Under a camera drone's belly plate hangs a backup battery, which must stay put in flight and come out for service. Datum: the plate's underside at the aircraft's centre, y toward the tail; mm.

- Battery: 34 × 62 × 18, 70 g, centred on y = 47. Soft foam, 3 thick, lies between it and the plate. It needs 2 of height to swell.
- Its leads leave at the rear and rise through a plate opening, 16 × 12, centred on y = 82.
- M3 nuts in the plate: (±24, 46) and (±24, 84).
- A toggle switch at (27, 66), with a nut 7 across flats, must stay within reach.
- A tether fitting ends at y = 8. Keep within 35 of the plate.
- On the ground the aircraft's tail rests on this piece; the whole aircraft weighs 7 N.
- The battery gets warm. 150 a year.

An open box screwed up against the plate holds the battery without straps. I sinter it in PA12 with the open side up, so no mould is needed and the powder comes out.

Inside it is 35.5 mm wide and 20.6 mm deep. That leaves 0.75 mm at each side and 2.6 mm over the battery, which the foam fills, squeezed from 3 mm. Pressed flat, the foam still takes about 0.6 mm, which leaves the battery the 2 mm that it needs to swell; an inside 20 mm deep would leave it only about 1.4 mm. Walls and floor are 1.2 mm, with lower edges rounded to 2.5 mm where the piece meets the ground. With sharp inside edges, that rounding would leave only about 0.7 mm along those edges and 0.25 mm at the lower corners, which is too thin to sinter soundly. So the inside edges behind the rounded ones, upright ones too, are rounded to 1.3 mm, which keeps 1.2 mm throughout. The battery's own edges are rounded to 2 mm, so it still lies flat on the floor. Hard landings are still to be tested.

Two short stops hold the battery's rear end. The 20 mm gap between them passes the leads into a space 12 mm long, where they turn up to the plate's opening.

The fixing ears are two separate strips, 10 mm wide and 2 mm thick, at the two rows of nuts. The edge between them stays free for the toggle switch. Three slots in the floor let warmth out.

CAD program (build123d, mm):

```python
"""Battery tray."""

from build123d import *

M3_CLEAR = 3.4
BATTERY, BATTERY_Y = (34, 62, 18), 47
TRAY_WALL, TRAY_END, TRAY_PLAY, TRAY_EAR_T, TRAY_EAR_X, TRAY_EAR_Y = 1.2, 93, 0.75, 2, 24, (46, 84)
BATTERY_SWELL = 2.6  # 2 to swell, and 0.6 for the foam pressed flat
TRAY_EDGE = 2.5  # the outer edges' radius
UP = (Align.CENTER, Align.CENTER, Align.MIN)
SIDES = (-1, 1)
TRAY_EARS = [(s * TRAY_EAR_X, y) for y in TRAY_EAR_Y for s in SIDES]


def block(x, y, z, mode=Mode.ADD):
    """A box between the two values of each span."""
    with Locations((sum(x) / 2, sum(y) / 2, sum(z) / 2)):
        Box(abs(x[1] - x[0]), abs(y[1] - y[0]), abs(z[1] - z[0]), mode=mode)


def rounds(d, z, at=((0, 0),), on=Location(), mode=Mode.ADD):
    """Cylinders over the span z, at places in the frame on."""
    with Locations(*[on * Pos(x, y, min(z)) for x, y in at]):
        Cylinder(d / 2, abs(z[1] - z[0]), align=UP, mode=mode)


def holes(d, z, at=((0, 0),), on=Location()):
    rounds(d, z, at, on, Mode.SUBTRACT)


def slab(w, h, r, z, at=(0, 0), mode=Mode.ADD):
    with BuildSketch(Plane.XY.offset(z[0])) as outline:
        with Locations(at):
            RectangleRounded(w, h, r)
    extrude(outline.sketch, z[1] - z[0], mode=mode)


w, deep = BATTERY[0] + 2 * TRAY_PLAY, BATTERY[2] + BATTERY_SWELL
front, rear = BATTERY_Y - BATTERY[1] / 2 - TRAY_PLAY, BATTERY_Y + BATTERY[1] / 2 + TRAY_PLAY
with BuildPart() as room:  # rounded inside the outer edges, so that the wall keeps its thickness there
    block((-w / 2, w / 2), (front, TRAY_END - TRAY_WALL), (-deep, 0))
    fillet(room.edges().filter_by(lambda e: e.center().Z < -1), TRAY_EDGE - TRAY_WALL)
    for s in SIDES:  # leaves stops behind the battery, either side of its lead
        block((s * 10, s * w), (rear, rear + TRAY_WALL), (-2 * deep, deep), Mode.SUBTRACT)
with BuildPart() as tray:
    block((-w / 2 - TRAY_WALL, w / 2 + TRAY_WALL), (front - TRAY_WALL, TRAY_END), (-deep - TRAY_WALL, 0))
    fillet(tray.edges().filter_by(lambda e: e.center().Z < -1), TRAY_EDGE)
    for y in TRAY_EAR_Y:
        slab(2 * TRAY_EAR_X + 9, 10, 4, (-TRAY_EAR_T, 0), (0, y))
    add(room.part, mode=Mode.SUBTRACT)
    for y in (-18, 0, 18):
        slab(22, 8, 3, (-deep - TRAY_WALL, -deep), (0, BATTERY_Y + y), Mode.SUBTRACT)
    holes(M3_CLEAR, (-TRAY_EAR_T, 0), TRAY_EARS)

result = tray.part
```
